Splash skirts on both sides of a floor scrubber must ride up and down with the floor. Each skirt weighs about 2 kg and hangs from an arm on two parallel links, and this is the link. From its upper pivot the lower one lies 90 mm back and 98 mm down. Both pivots are shoulder screws with an 8 mm shoulder, 6 mm long.

The link must be free to swing up by 15° from there and no farther. For that, the arm carries an M5 cap screw at the front one of each pair, head 8.5 mm across, 18 mm from the upper pivot; it stands on the link's centreline when the link is at half its travel. Dirty water runs over everything. Counting four per machine, 1,600 are needed a year.

The load is only the skirt's weight and some drag, so stiffness and wear set the sizes. The link is a flat bar of 5 mm S235, 24 mm wide with round ends, cut by laser. On a 6 mm shoulder it keeps 1 mm of side play, so that most grit washes out; a grain that wedges in a pivot can still hold it until it is rinsed. The pivots are 133 mm apart, from 90 and 98 mm, and their holes are drilled to 8.2 mm for a smooth bearing surface. Against rust the link is painted black. All three holes are plugged meanwhile, as paint would take up most of the pivots' 0.2 mm of play, and are greased on assembly.

The limit to the swing needs no extra part. A third hole surrounds the head of the stop screw, 18 mm from the upper pivot; in the rear link it stays empty, so that all four are one part. At 7.5° to either side of the middle the head has moved 2.35 mm, so the hole is 8.5 + 2 × 2.4 = 13.3 mm. That leaves 7 mm of metal to the pivot's hole and 5 mm to the edge.

Over 15° the skirt rises about 27 mm.

The part in CadQuery (millimetres):

```python
"""Skirt link."""

import math
import cadquery as cq

CAP_HEAD = {3: (5.5, 2.5), 4: (7, 3), 5: (8.5, 4), 6: (10, 5), 8: (13, 6), 10: (16, 8)}  # ISO 4762: head, key
SKIRT_LINK = (90, -98)
SKIRT_LINK_T = 5
FLOAT_STOP_R, FLOAT_RANGE = 18, 15


def sin(degrees):
    return math.sin(math.radians(degrees))


SKIRT_LINK_LENGTH = math.hypot(*SKIRT_LINK)


def make_skirt_link():
    """Drawn level: the upper pivot is at the origin, the lower one on +x. The stop screw's head in the larger hole limits its swing."""
    return (
        cq.Workplane("XZ")
        .workplane(offset=-SKIRT_LINK_T / 2)
        .center(SKIRT_LINK_LENGTH / 2, 0)
        .slot2D(SKIRT_LINK_LENGTH + 2 * 12, 2 * 12)
        .extrude(SKIRT_LINK_T)
        .faces("<Y")
        .workplane(origin=(0, 0, 0))
        .pushPoints([(0, 0), (SKIRT_LINK_LENGTH, 0)])
        .hole(8.2)
        .faces("<Y")
        .workplane(origin=(0, 0, 0))
        .pushPoints([(FLOAT_STOP_R, 0)])
        .hole(round(CAP_HEAD[5][0] + 4 * FLOAT_STOP_R * sin(FLOAT_RANGE / 4) + 0.05, 1))
    )


result = make_skirt_link()
```
